A drone's 490 g battery is strapped up against the underside of a flat plate, and this part lies between them, stuck to the plate, with a 2 mm rubber sheet stuck below it. The battery's flat top measures 40 x 128 mm. From its middle (x across its width, y along its length), screw heads up to 5.6 mm wide and 3 mm high stand down from the plate at (-22, 0), (10, ±18.5) and (10, ±55.4), and must not press on the battery. Strap slots in the plate begin at x = ±20. One is needed per drone, 1,000 a year.

A soft battery must not rest on screw heads, so the pad has to be thicker than they are and spread the straps' pull. I use 4 mm adhesive foam, 1 mm more than the tallest head. A steel-rule die cuts outline and holes in one stroke.

The pad covers the whole flat top, 40 x 128 mm, and stops where the strap slots begin. Its corners are rounded by 2 mm.

Each head gets a 7 mm hole, which leaves 0.7 mm all round for sticking the pad down by eye. Four of the holes are whole. The fifth head is centred just outside the edge, so its hole becomes a shallow bite 1.5 mm deep.

The part in CadQuery (millimetres):

```python
"""Battery pad. Firm foam over the whole pack, thicker than the five screw heads that lie in its holes."""

import math
import cadquery as cq

ARM_STEP = 60
BLUE_ARMS = (2, 4)
HUB_BOLTS = (64, 90)
POWER_SCREW_R = 37
INLET_SCREW = (15.5, -75)
POWER_SCREW_ANGLES = (30, 90, 150, 210, 330)
BATTERY_X = -42
BATTERY_PAD = (40, 128)
BATTERY_PAD_T = 4
HEAD_ROOM = 7


def polar(r, angle, side=0):
    c, s = math.cos(math.radians(angle)), math.sin(math.radians(angle))
    return r * c - side * s, r * s + side * c


POWER_SCREWS = [*(polar(POWER_SCREW_R, a) for a in POWER_SCREW_ANGLES), *((s * INLET_SCREW[0], INLET_SCREW[1]) for s in (-1, 1))]


def holes(places, d):
    return cq.Workplane("XY").pushPoints(places).circle(d / 2).extrude(BATTERY_PAD_T)


REAR_HEAD = (-HUB_BOLTS[0] - BATTERY_X, 0)  # the rear arm's inner bolt, from the middle of the pack

heads = [polar(HUB_BOLTS[0], k * ARM_STEP) for k in BLUE_ARMS] + POWER_SCREWS[2:4]
pad = (
    cq.Workplane("XY")
    .box(*BATTERY_PAD, BATTERY_PAD_T, centered=(True, True, False))
    .edges("|Z")
    .fillet(2)
    .cut(holes([REAR_HEAD, *((x - BATTERY_X, y) for x, y in heads)], HEAD_ROOM))
)

result = pad
```
